- Parks a hand-held barcode reader, in its cradle, on the left side of a benchtop instrument.
- Datum: x forward from the instrument's rear face, z up from the bench, w out from the housing's side.
- Housing: flat painted steel, free from x 350 to 470 and z 45 to 120. It has no holes here and must not be drilled, as the electronics are behind it.
- Cradle: hooks over two trunnions, 7 mm in diameter and 39 mm over their ends, and takes the last 2 mm of each. Their common axis is horizontal, along the housing, centred at x 417, z 63, w 11.
- Load: reader and cradle, a few newtons, and the knocks of putting them back.
- People pass close by, so it should stand out little.
- Wiped with 70% ethanol; 300 a year.

With no holes allowed in the housing, the bracket is held by adhesive tape, and its plate is sized for that. It measures 78 x 52 mm; less its four 5 mm holes, about 4,000 mm² are left for the tape.

Two cheeks, 4.5 mm thick, stand on the 4 mm plate and carry the trunnions. These are the ends of one 7 mm bar that runs through both cheeks and the solid saddle between them, so a knock on one end is not taken by a short stub alone. They stand 2 mm out of the cheeks, as the cradle needs.

The trunnions' axis is only 11 mm from the housing, which keeps the weight's lever on the tape short. The whole bracket stands out 18 mm. The saddle has a hollowed top, with a thin web above it.

The trunnions' ends overhang the plate and would need a mould with side slides. At 300 a year the part is printed from PA12 powder instead, which also withstands ethanol.

CAD program (CadQuery, mm):

```python
"""Reader bracket.

The origin is the middle of the plate's taped face, at x 417, z 80, w 0 of the brief's datum.
Here x runs forward, y up (the brief's z) and z out from the housing (the brief's w).
"""

import cadquery as cq

BRACKET_SIZE = (78, 52, 4)

w, h, t = BRACKET_SIZE

bracket = (
    cq.Workplane("XY")
    .box(w, h, t, centered=(True, True, False))
    .faces(">Z")
    .edges()
    .chamfer(0.6)
    .faces(">Z")
    .workplane(origin=(0, 0, t))
    .rarray(58, 33, 2, 2)
    .hole(5)
)

cheek = (
    cq.Workplane("YZ")
    .workplane(offset=13)
    .polyline([(-24, t), (22, t), (20, 12), (-6, 18), (-24, 18)])
    .close()
    .extrude(4.5)
    .edges("|X")
    .edges("not <Z")
    .fillet(5)
)

# the saddle, and the web above it
saddle = (
    cq.Workplane("YZ")
    .workplane(offset=-13)
    .moveTo(12, t + 1)
    .lineTo(12, t)
    .lineTo(-23, t)
    .lineTo(-23, 11)
    .threePointArc((-18.5, 16.5), (-12.5, 14))
    .radiusArc((12, t + 1), -35)
    .close()
    .extrude(26)
)
web = (
    cq.Workplane("YZ")
    .workplane(offset=-13)
    .moveTo(16, t)
    .lineTo(17.5, t)
    .lineTo(17.5, 11)
    .lineTo(16, 11)
    .close()
    .extrude(26)
)

# trunnions for the reader's cradle
trunnions = cq.Workplane("YZ").center(-17, 11).circle(7 / 2).extrude(19.5, both=True)

result = (
    bracket.union(cheek)
    .union(cheek.mirror("YZ"))
    .union(saddle)
    .union(web)
    .union(trunnions)
)
```
